This part lies inside a robot's thin side wall, stiffens it and locates one side's belt drive. One design serves left and right; 200 a year. Coordinates (along, up) start on the floor midway between the axles.
- Wheel bearings at (±134, 110): hold their 32 mm outer rings in and let the 15 mm axles through. Housings are screwed on from outside, four M5 each at ±20 both ways; threads are needed here. Tilting moment about 40 N m each.
- Motor shafts at (75, 216) and (-25, 216), each in a 16 x 5 bearing whose end stays 0.3 off the wall. Belt pull 260 N.
- M5 screws pass at (-63, 214), (97, 226), (-55, 254), (94, 254).
- An idler stud, 14 long and 10 across flats, slides 20 upright about (16, 164.3).
- M4 threads at (5, 121.5) and (27, 121.5); M4 screws pass at (±11, 84) and (±11, 104).
- Pulleys run 6.4 from the wall.

Everything here is a hole in one plane, so a flat laser-cut plate does it. I take 3 mm 5052: with 2 mm high clinch nuts on its inner face, 1.4 mm is left to the pulleys. The nuts give the housings steel threads, and 40 N m over a 40 mm bolt pitch pulls about 500 N on each screw.

Openings of 28 mm lap the 32 mm bearing rings by 2 all round and leave the axles free. The shaft bearings need a real press fit, which a laser edge isn't, so those two holes are cut 2 mm small, drilled out and reamed to 16 N7. The bearing sits 2.7 mm deep in the plate and stands proud inward.

The idler's slot is 10.3 x 34: the flats can't turn in it, and the stud has its 20 mm of travel. Cross-wall holes on both sides of the middle make one plate fit left and right. Two 52 x 80 windows save about 32 g each.

CAD program (CadQuery, mm):

```python
"""Axle plate."""

import cadquery as cq

PLATE = 3
CLEAR = {2.5: 2.6, 3: 3.4, 4: 4.5, 5: 5.5, 6: 6.6}  # holes for rivets and screws
CLINCH = {3: (4.2, 6.3, 1.5), 4: (5.4, 7.9, 2), 5: (6.4, 8.7, 2)}  # clinch nuts: shank, body, height
WALL_Y = -22
WHEELBASE = 268
TYRE_D = 220
AXLE_Z = TYRE_D / 2
HOUSING_BOLT = 20
BEARING_STOP_D = 28
MOTORS_AT = (75, -25)
MOTOR_Z = 216
PINION_BEARING = (8, 16, 5)
PINION_SEAT_D = PINION_BEARING[1] - 0.015
IDLER_AT = (16, 160.3)
IDLER_SLOT, IDLER_SLACK = 20, 14  # its whole travel, and how much of that slackens the belt
IDLER_SLOT_AT = (IDLER_AT[0], IDLER_AT[1] + IDLER_SLACK - IDLER_SLOT / 2)
TENON_D = 14
TENON_FLATS = 10
JACK_BOLT = 11
JACK_Z = 121.5
PILLARS_AT = ((-63, 214), (97, 226), (-55, 254), (94, 254))  # all outside the belt
BOTH = (-1, 1)


def corners(x, y):
    return [(a * x, b * y) for a in BOTH for b in BOTH]


WALL_SCREWS = [(s * (WALL_Y + 11), z) for s in BOTH for z in (84, 104)]  # through loose spacers, which come out to let a belt pass
JACK_BOLTS = [(IDLER_AT[0] + s * JACK_BOLT, JACK_Z) for s in BOTH]

axles = [(s * WHEELBASE / 2, AXLE_Z) for s in BOTH]
housing_bolts = [(x + dx, y + dy) for x, y in axles for dx, dy in corners(HOUSING_BOLT, HOUSING_BOLT)]

windows = (
    cq.Workplane("XY")
    .pushPoints([(-58, 140), (68, 140)])
    .rect(52, 80)
    .extrude(PLATE)
    .edges("|Z")
    .fillet(15)
)
idler_slot = (
    cq.Workplane("XY")
    .center(*IDLER_SLOT_AT)
    .rect(TENON_FLATS + 0.3, IDLER_SLOT + TENON_D)
    .extrude(PLATE)
    .edges("|Z")
    .fillet(2)
)

reach = WHEELBASE / 2 + 30
plate = (
    cq.Workplane("XY")
    .polyline([(-reach, 78), (reach, 78), (reach, 142), (104, 215), (104, 264), (-65, 264), (-reach, 142)])
    .close()
    .extrude(PLATE)
    .edges("|Z")
    .fillet(6)
    .cut(windows)
    .cut(idler_slot)
    .faces(">Z")
    .workplane(origin=(0, 0, PLATE))
    .pushPoints(axles)
    .hole(BEARING_STOP_D)
    .pushPoints(housing_bolts)
    .hole(CLINCH[5][0])
    .pushPoints(PILLARS_AT)
    .hole(CLEAR[5])
    .pushPoints([(y, MOTOR_Z) for y in MOTORS_AT])
    .hole(PINION_SEAT_D)
    .pushPoints(JACK_BOLTS)
    .hole(CLINCH[4][0])
    .pushPoints(WALL_SCREWS)
    .hole(CLEAR[4])
)

result = plate
```
